This bar carries one rotor of a training quadcopter, and sells as a cheap spare. Measure r from the aircraft's centre, where four bars meet at right angles. Two plates clamp it out to r 34, with M3 screws at r 11 and 29. A 5 mm post stands at r 34.6, 9.9 mm off the centreline, and the bar must draw out past it.

The motor's axis is at r 116. It has four M3 screws on a 16 mm circle, at 45° to the bar, and a central screw with a 5.6 mm washer to keep clear. Two 6 mm thick tie bars arrive at 45°, 9 to 15 mm outside the axis. Each ends in a tongue in the lower 3 mm, from 12 mm before the axis to 3.5 mm past it, widened inward to 4.5 mm round a motor screw.

Loads: 14 N up, 100 N sideways. We need 40,000 a year.

A cheap spare that is flat all over should come out of sheet. I route it from 6 mm phenolic laminate, which matches the tie bars.

Thrust is easy: at the outer clamp screw's hole, 14 x 87/64.8 gives 19 MPa. The sideways knock sets the width. At r 37 the bar is 11 mm wide and sees 100 x 79/121 = 65 MPa, against about 100 MPa for a common grade. The root is 14 mm wide to make up for its screw holes, and still passes the post with 0.4 mm to spare.

At the motor the bar spreads into a pad with a square outer corner, its sides in line with the tie bars. Both half laps are cut 3 mm deep from below, with 0.1 mm of play, so the motor keeps an uncut seat. A 6 mm hole lies under the central screw. The top edges have a 0.5 mm chamfer.

The model, in CadQuery:

```python
"""Arm."""

import math
import cadquery as cq

SIDES = (1, -1)
DIAGONAL = math.sqrt(0.5)
M3_HOLE = 3.2
MOTOR_XY = 82
MOTOR_R = MOTOR_XY / DIAGONAL
ARM_T = 6
ARM_W, ARM_ROOT_W, ARM_ROOT_R, ARM_FLARE_R, ARM_MITRE_GAP = 11, 14, 31, 37, 0.1  # the root passes its middle post, so that an arm draws out after its two screws
ARM_SCREWS_R = (11, 29)
SHAFT_HOLE = 6
BRACE_IN, BRACE_OUT, EDGE_CHAMFER = 9, 15, 0.5
LAP_FROM, LAP_TO, LAP_T, LAP_PLAY = -12, 3.5, ARM_T / 2, 0.1
LAP_EYE = [(-7, BRACE_IN, 3), (-2.5, 4.5, 3), (LAP_TO, 4.5, 3.4)]
PAD_TIP_R = 8
MOTOR_PCD = 16
MOTOR_HOLES = [(s * MOTOR_PCD / 2 * DIAGONAL, t * MOTOR_PCD / 2 * DIAGONAL) for s in SIDES for t in SIDES]
COVER_BLEND = 20


def outline(corners):
    """A wire through corners (x, y, radius)."""
    face = cq.Face.makeFromWires(cq.Wire.makePolygon([cq.Vector(*c[:2]) for c in corners], close=True))
    for x, y, *radius in corners:
        if radius:
            corner = min(face.Vertices(), key=lambda v: math.dist(v.toTuple()[:2], (x, y)))
            face = face.fillet2D(radius[0], [corner])
    return face.outerWire()


def turned(a, b, *rest):
    """From a brace's axes to an arm's."""
    return ((a + b) * DIAGONAL, (b - a) * DIAGONAL, *rest)


def pad_edge():
    """Half the outline of an arm's motor pad, about the motor's axis."""
    return [turned(BRACE_OUT, BRACE_OUT, PAD_TIP_R), turned(LAP_FROM, BRACE_OUT, 1)]


def lap_recess():
    """The recess under a motor pad that takes one brace's end, about the motor's axis."""
    beyond = BRACE_OUT + 3
    lap = outline([turned(*c) for c in [(LAP_FROM - 4, BRACE_IN), *LAP_EYE, (LAP_TO, beyond), (LAP_FROM - 4, beyond)]])
    return cq.Workplane("XY").add(lap).toPending().offset2D(LAP_PLAY).extrude(LAP_T)


def arm_outline():
    flare = turned(LAP_FROM, LAP_FROM + ARM_W * DIAGONAL, 30)
    tip, ear = pad_edge()
    side = [(ARM_ROOT_W / 2 + ARM_MITRE_GAP, ARM_ROOT_W / 2, 1), (ARM_ROOT_R, ARM_ROOT_W / 2, 3), (ARM_FLARE_R, ARM_W / 2, COVER_BLEND),
            *[(MOTOR_R + u, v, r) for u, v, r in (flare, ear)]]
    return outline([(ARM_MITRE_GAP, 0, 1.5), *side, (MOTOR_R + tip[0], 0, tip[2]), *[(x, -y, r) for x, y, r in reversed(side)]])


lap = lap_recess().translate((MOTOR_R, 0, 0))

arm = (
    cq.Workplane("XY")
    .add(arm_outline())
    .toPending()
    .extrude(ARM_T)
    .faces(">Z")
    .edges()
    .chamfer(EDGE_CHAMFER)
    .cut(lap)
    .cut(lap.mirror("XZ"))
)
arm = (
    arm.faces(">Z")
    .workplane(origin=(0, 0, 0))
    .pushPoints([(r, 0) for r in ARM_SCREWS_R] + [(MOTOR_R + u, v) for u, v in MOTOR_HOLES])
    .hole(M3_HOLE)
    .pushPoints([(MOTOR_R, 0)])
    .hole(SHAFT_HOLE)
)

result = arm
```
